Two ball bearings sit 26 mm apart, face to face, in a drone motor's housing. Between them the housing has a 30 mm bore, whose ends are the shoulders that the outer rings are pressed against. We need a spacer for their inner rings, which are 20.4 mm outside and carry a 15 mm shaft. An M6 screw clamps the stack; allow 6 kN.

There is a second job, at assembly. The shaft goes in from above, already fixed to the magnet bell. The magnets pull sideways, and only 0.5 mm separates them from the stator's teeth. The shaft's tip has a 0.5 mm chamfer, and must find the lower bearing without being steered by hand. In use the spacer turns with the shaft and mustn't rub. 600 a year.

A plain sleeve would keep the bearings apart, but it could lie off centre in the 30 mm bore when the shaft arrives. So this one centres itself. Two collars of 29.6 mm, each 1.5 mm wide and 3 mm from an end, leave 0.2 mm to the housing all round. The bore is 15.1 mm, which adds 0.05 mm. The shaft's tip is then at most 0.25 mm off the lower bearing, and its 0.5 mm chamfer finds the way in.

Once the shaft is through, it centres the spacer, and the collars run clear.

The body is 19 mm outside, so it touches only the inner rings. After the edge chamfers each end has 72 mm2 of face. 6 kN on that is 83 MPa, well within 6061-T6. It is turned from bar, with the space between the collars grooved out, parted off a little long and faced to 26 mm.

That length needs care. The housing's shoulders hold the outer rings 26 mm apart. If the spacer is shorter than that by more than the bearings' small end play, the screw squeezes the balls. It can pull with 6 kN, and a 6002 bears only 2.85 kN at rest. So the spacer's length and the distance between the shoulders are each held to 26 ± 0.02 mm, and differ by 0.04 mm at most.

The model, in build123d:

```python
"""Inner spacer. It guides the shaft from the upper bearing to the lower, so that the magnets can't pull the bell onto the teeth."""

from build123d import *

BEARING = (15, 32, 9)  # 6002-2RS C3, ISO 15
BEARING_Z = (38, 73)
SPACER_COLLAR = (29.6, 1.5, 3)


def outline(points, radius=0):
    area = sum(a[0] * b[1] - a[1] * b[0] for a, b in zip(points, [*points[1:], points[0]]))
    with BuildSketch() as sketch:
        Polygon(*(points if area > 0 else points[::-1]), align=None)
        if radius:
            fillet(sketch.vertices(), radius)
    return sketch.sketch


def turned(profile):
    """A solid about z from its half section (radius, z)."""
    with BuildPart() as part:
        with BuildSketch(Plane.XZ):
            add(outline(profile))
        revolve(axis=Axis.Z)
    return part.part


def ring_profile(outside, bore, low, high, edge=0.3):
    r, R = bore / 2, outside / 2
    return [(r + edge, low), (R - edge, low), (R, low + edge), (R, high - edge), (R - edge, high), (r + edge, high), (r, high - edge),
            (r, low + edge)]


def ring(outside, bore, height, low=0):
    with BuildPart() as part:
        with BuildSketch(Plane.XY.offset(low)):
            Circle(outside / 2)
            Circle(bore / 2, mode=Mode.SUBTRACT)
        extrude(amount=height)
    return part.part


INNER_SPACER = (19, BEARING[0] + 0.1, BEARING_Z[0] + BEARING[2], BEARING_Z[1])

(_, bore, low, high), (collar, width, inset) = INNER_SPACER, SPACER_COLLAR
with BuildPart() as part:
    add(turned(ring_profile(*INNER_SPACER)))
    add([ring(collar, bore, width, z) for z in (low + inset, high - inset - width)])

result = part.part
```
